- Where it goes: under a robot's cast foot, over the opening through which the waist motor is withdrawn.
- Datum: centre of that opening, on the floor of a recess in the foot's underside.
- Opening: Ø86.
- Recess: 3 mm deep and 110 mm wide in both directions. The bench closes it from below, so plate and fixings must stay inside those 3 mm.
- Threads: four M3, blind, on a Ø112 circle, on the diagonals.
- It keeps fingers and a 1 mm wire out (IP40, which asks nothing about dust) and carries nothing. The underside may stay damp after the bench is wiped.
- Quantity: 500 a year.

Height decides this plate. An M3 button head is 1.65 mm high, which leaves 1.35 mm of the 3 mm recess for the sheet. I take 0.91 mm steel: together they stand 2.56 mm, 0.44 mm clear of the bench.

DC01 is cheap, and steel stays flat at this thickness across an 86 mm opening. Zinc plating covers the damp. The blank is laser cut, with no bends.

The outline is a 104 mm square with R25 corners. It overlaps the opening by 9 mm at the middle of each side and has 3 mm of play to the recess. The screws lie in the corners, where a square has metal to spare: about 5.5 mm remains outside each 3.4 mm hole.

CAD program (OpenSCAD, mm):

```openscad
// Bottom plate, drawn upside down: z = 0 is the face on the recess's floor, and +z points down to the bench.

$fn = 96;

CLEAR = 3.4;  // clearance hole for an M3 screw
BOTTOM_PLATE_D = 104;
BOTTOM_PCD = 112;
CORNER_R = 25;
T = 0.91;
eps = 0.01;

module oblong(w, h, r) {
    offset(r = r)
        square([w - 2 * r, h - 2 * r], center = true);
}

// The holes are spread evenly, with the first one half a step from +x.
module bolt_circle(pcd, count) {
    for (k = [0 : count - 1])
        rotate([0, 0, 180 / count + 360 * k / count])
            translate([pcd / 2, 0, 0])
                children();
}

difference() {
    linear_extrude(height = T)
        oblong(BOTTOM_PLATE_D, BOTTOM_PLATE_D, CORNER_R);

    bolt_circle(BOTTOM_PCD, 4)
        translate([0, 0, -eps])
            cylinder(d = CLEAR, h = T + 2 * eps);
}
```
